- One sheet of the iron core of a two-phase stepping motor with 200 steps a turn. With one special end sheet, 111 of them make a core 56 mm long.
- Number needed: 555,000 a year.
- Inside: a rotor with 50 teeth and 43.8 mm diameter, at an air gap of 0.1 mm.
- Outside: a steel case with an 82.6 mm bore, which must grip the core.
- Eight coils of 25 turns, in wire of 1.25 mm over the enamel, wound in place by a needle from the bore. One coil is centred at 0°.
- Four M4 screws pass along the core on a 77 mm circle, at 45°, 135°, 225° and 315°.
- At 1,400 rpm the field alternates at 1,167 Hz.
- The sheets must hold together as a firm, aligned pack before they are fitted.

At 1,167 Hz solid iron would heat up, so the core is built of 0.5 mm M400-50A. More than half a million sheets a year call for a stamping die.

Each of the eight poles has five teeth at the rotor's 7.2° pitch. Poles 45° apart are 6.25 pitches apart, and that quarter pitch gives the 1.8° step. The grooves are 1.65 mm wide, 0.9 mm deep and nearly half round, so the teeth widen toward their roots. The 5.1 mm slot mouths admit the needle and leave the outermost teeth at full width.

A pole is 8 mm wide and its flux divides in two, so the yoke needs 4 mm. It has 4.0 mm at its thinnest, beside the screw notches. Those lie behind poles, where no slot takes iron away.

The outside is 82.66 mm, 0.06 mm tight in the case. Eight 2 mm pegs, sheared half through, lock each sheet into the next.

The part in CadQuery (millimetres):

```python
"""Stator lamination."""

import math
import cadquery as cq

CASE_BORE, CORE_PRESS = 82.6, 0.06  # H7; the core's interference
TIE_CIRCLE = 77
TIE_COUNT, TIE_ANGLE = 4, 45
SHEET_T = 0.5
LOCK_PEG_D, LOCK_PEG_H = 2, 0.25  # half-sheared interlocks, which hold and align the sheets of a pack
CORE_D = CASE_BORE + CORE_PRESS
STATOR_BORE = 44
STATOR_LOCK_R = 33  # an interlock in the root of each pole
POLES, POLE_W, POLE_TEETH = 8, 8, 5
POLE_STEP = 360 / POLES
SHOE_BACK = 24.5  # from the axis
YOKE_FACE = 34  # from the axis
SLOT_MOUTH = 5.1
SLOT_CORNER = 0.5
TIE_NOTCH = 4.4
GROOVE_W, GROOVE_DEPTH = 1.65, 0.9  # between teeth, on stator and rotor; nearly half round, so that the teeth widen where they would saturate
ROTOR_TEETH = 50
TOOTH_STEP = 360 / ROTOR_TEETH


def polar(radius, angle):
    return radius * math.cos(math.radians(angle)), radius * math.sin(math.radians(angle))


def mirrored_slot(corners):
    """Completes the half of a slot that lies next to pole 0 with the half next to pole 1."""
    cos, sin = polar(1, POLE_STEP)
    return corners + [(x * cos + y * sin, x * sin - y * cos) for x, y in reversed(corners)]


def slot_corners():
    """A winding slot between poles 0 and 1."""
    side, middle = POLE_W / 2, math.tan(math.radians(POLE_STEP / 2))
    corners = mirrored_slot([(SHOE_BACK, SHOE_BACK * middle), (SHOE_BACK, side), (YOKE_FACE, side), (YOKE_FACE, YOKE_FACE * middle)])
    return corners[:4] + corners[5:-1]


def mouth_corners(width):
    """The opening from a slot to the bore."""
    cos, sin = polar(1, POLE_STEP / 2)
    return [(r * cos - w * sin, r * sin + w * cos) for r, w in
            ((STATOR_BORE / 2 - 2, -width / 2), (SHOE_BACK + 4, -width / 2), (SHOE_BACK + 4, width / 2), (STATOR_BORE / 2 - 2, width / 2))]


def stator_sheet():
    sheet = cq.Workplane("XY").circle(CORE_D / 2).circle(STATOR_BORE / 2).extrude(SHEET_T)

    # the slot's corner on the shoe side of its middle falls within the mouth
    slot = cq.Workplane("XY").polyline(slot_corners()).close().extrude(SHEET_T).edges("|Z").fillet(SLOT_CORNER)
    mouth = cq.Workplane("XY").polyline(mouth_corners(SLOT_MOUTH)).close().extrude(SHEET_T)
    for pole in range(POLES):
        for opening in (slot, mouth):
            sheet = sheet.cut(opening.rotate((0, 0, 0), (0, 0, 1), pole * POLE_STEP))

    for k in range(POLE_TEETH - 1):
        grooves = (
            cq.Workplane("XY")
            .polarArray(STATOR_BORE / 2, (k - (POLE_TEETH - 2) / 2) * TOOTH_STEP, 360, POLES)
            .slot2D(2 * GROOVE_DEPTH, GROOVE_W)
            .extrude(SHEET_T)
        )
        sheet = sheet.cut(grooves)

    tie_notches = (
        cq.Workplane("XY")
        .polarArray(TIE_CIRCLE / 2 + TIE_NOTCH / 2, TIE_ANGLE, 360, TIE_COUNT)
        .slot2D(2 * TIE_NOTCH, TIE_NOTCH)
        .extrude(SHEET_T)
    )
    return sheet.cut(tie_notches)


pegs = (
    cq.Workplane("XY")
    .polarArray(STATOR_LOCK_R, 0, 360, POLES)
    .circle(LOCK_PEG_D / 2)
    .extrude(-LOCK_PEG_H)
)

result = stator_sheet().union(pegs).cut(pegs.translate((0, 0, SHEET_T)))
```
